- This piece turns a piston's 4.5 mm upright stroke into 2 mm of travel at two opposed gripper jaws, and drives them both ways. Datum: the shoulder between head and rod, piston closed, Z up.
- Jaws: each has a T-slot 24° outward from Z, 8.2 mm wide with a 4.4 mm neck. Square to the ramp, the wide part runs from 6.58 to 9.42 mm from the datum, the hooks from 4.1 to 6.58 mm.
- Above: a recess 24 x 8.6 mm with its roof at Z 0.4, then a hard-anodised bore of 7.00 mm with an O-ring.
- Below: a cover at Z −12.6. The stroke goes down.
- Piston: a 7.01 mm seat, 6.985 mm once hard anodised, with its floor at Z 28.7; an M3 screw enters the rod by 6 mm.
- Assembly: it is pushed up between the jaws, which must find its slides.
- Load: 350 N along the rod; 420 N sideways if one finger bears alone, 9 mm below the bore when open.
- 1,000 a year, greased, millions of strokes.

Head and rod are one piece, so no joint sits where the side load bends it. That load gives 420 x 9 / 33 = about 115 MPa in the 6.97 mm rod at the bore's edge, which steel carries easily. The sliding faces need hardness, so I take 16MnCr5: rod turned, head milled, case-hardened, then rod and ramps ground.

The head is 7.8 mm high. With 4.5 mm of stroke it stops 0.3 mm above the cover. Slanted grooves 2.8 mm wide, two in front and two behind, leave a 4 mm web and two slides, 2.8 mm thick and 7.9 mm wide overall.

The web stands 1 mm above the slides as a nose. At assembly the jaws rest against it, in the right place for the slides to enter; their top 0.8 mm is tapered to lead them in. The rod's end is tapered too, to open the O-ring without cutting it. Next to the head the rod is relieved to 6.5 mm, as run-out for the grinding wheel.

CAD program (FreeCAD, mm):

```python
"""Wedge hook."""

import FreeCAD as App
import Part
from FreeCAD import Vector
from math import cos, radians, tan

PITCH = {2: 0.4, 3: 0.5, 4: 0.7, 5: 0.8}
DRILL_POINT = 140
MOUTH = 0.15  # chamfer at a hole's mouth
LEAD_IN = 0.3  # chamfer where a piece is fed in
FLOOR_Z = 16
ROD_SIZE = 7
STROKE = 4.5
RAMP = 24  # degrees from the piston axis
HEAD_L, HEAD_W, HEAD_H, WEB_W = 19.6, 7.9, 7.8, 4
CORE_FACE, GROOVE_W, SLIDE_T = 3.8, 2.8, 2.8  # square to the ramps
HOOK_FACE = CORE_FACE + GROOVE_W
PUSH_FACE = HOOK_FACE + SLIDE_T
NOSE_H = 1  # the web stands so far above the slides, as a stop for the jaws at assembly
SLIDE_LEAD, SLIDE_LEAD_L = 0.4, 0.8  # leads a slide under the jaw's hooks
ROD_D, ROD_LEAD = ROD_SIZE - 0.03, 0.8
ROD_RELIEF_D, ROD_RELIEF_W = 6.5, 0.9  # run-out for the grinding wheel
ROD_HOLE = (3, 7.5, 9.5)  # size, length of thread, depth of the tap drill
WEDGE_Z = 13.8
PISTON_Z = FLOOR_Z + STROKE
CUP_DEPTH = 20
PILOT_DEPTH = 2
ROD_L = PISTON_Z + CUP_DEPTH + PILOT_DEPTH - WEDGE_Z


def tap_drill(d):
    return d - PITCH[d]


def drill_tip(d):
    return d / 2 / tan(radians(DRILL_POINT / 2))


def tapped(thread):
    """The steps of a tapped blind hole."""
    d, depth, drilled = thread
    return (d, depth), (tap_drill(d), drilled)


def drill(top, *steps):
    """A hole of (diameter, depth) steps on the Z axis, down from the height `top`."""
    r, depth = steps[0][0] / 2, MOUTH
    pieces = [Part.makeCone(r, r + MOUTH, MOUTH, Vector(0, 0, top - MOUTH))]
    for d, end in steps:
        pieces.append(Part.makeCylinder(d / 2, end - depth, Vector(0, 0, top - end)))
        depth = end
    tip = drill_tip(d)
    pieces.append(Part.makeCone(0, d / 2, tip, Vector(0, 0, top - depth - tip)))
    return pieces[0].multiFuse(pieces[1:]).removeSplitter()


def ramp_x(face, z):
    """Where a ramp face, `face` from the wedge's origin, passes the wedge's height z."""
    return face / cos(radians(RAMP)) + z * tan(radians(RAMP))


def head_outline():
    """The wedge's head from the front, counter-clockwise."""
    tip_z = (HEAD_L / 2 - ramp_x(PUSH_FACE, 0)) / tan(radians(RAMP))
    side = [(ramp_x(PUSH_FACE, -HEAD_H), -HEAD_H), (HEAD_L / 2, tip_z), (HEAD_L / 2, 0)]
    return side + [(-x, z) for x, z in reversed(side)]


def slide_edge(bottom):
    """Up a slide's hook face and over its lead-in."""
    corners = ((HOOK_FACE, bottom), (HOOK_FACE, -NOSE_H - SLIDE_LEAD_L), (HOOK_FACE + SLIDE_LEAD, -NOSE_H))
    return [(ramp_x(face, z), z) for face, z in corners]


def plate(outline, y, thickness):
    """An outline of (x, z) points, extruded from y towards +Y."""
    points = [Vector(x, y, z) for x, z in outline]
    return Part.Face(Part.makePolygon(points + points[:1])).extrude(Vector(0, thickness, 0))


# Roof-shaped head; the grooves leave two T-shaped slides, whose upper ends lead into the jaws
wedge = plate(head_outline(), -HEAD_W / 2, HEAD_W)
groove = [*slide_edge(-HEAD_H), (HEAD_L / 2, -NOSE_H), (HEAD_L / 2, 0), *[(ramp_x(CORE_FACE, z), z) for z in (0, -HEAD_H)]]
for side in (1, -1):
    for y in (-HEAD_W / 2, WEB_W / 2):
        wedge = wedge.cut(plate([(side * x, z) for x, z in groove], y, (HEAD_W - WEB_W) / 2))
wedge = wedge.removeSplitter()
tops = [
    e for e in wedge.Edges
    if abs(e.CenterOfMass.z + NOSE_H) < 1e-3 and abs(abs(e.CenterOfMass.y) - HEAD_W / 2) < 1e-3
]
wedge = wedge.makeChamfer(LEAD_IN, tops)

# Rod, with a taper that opens the seal
r, relief = ROD_D / 2, ROD_RELIEF_D / 2
neck = Part.makeCylinder(relief, ROD_RELIEF_W)
rod = Part.makeCylinder(r, ROD_L - ROD_LEAD - ROD_RELIEF_W, Vector(0, 0, ROD_RELIEF_W))
taper = Part.makeCone(r, r - LEAD_IN, ROD_LEAD, Vector(0, 0, ROD_L - ROD_LEAD))
wedge = wedge.multiFuse([neck, rod, taper]).removeSplitter()
wedge = wedge.cut(drill(ROD_L, *tapped(ROD_HOLE)))

result = wedge
Part.show(result)
```
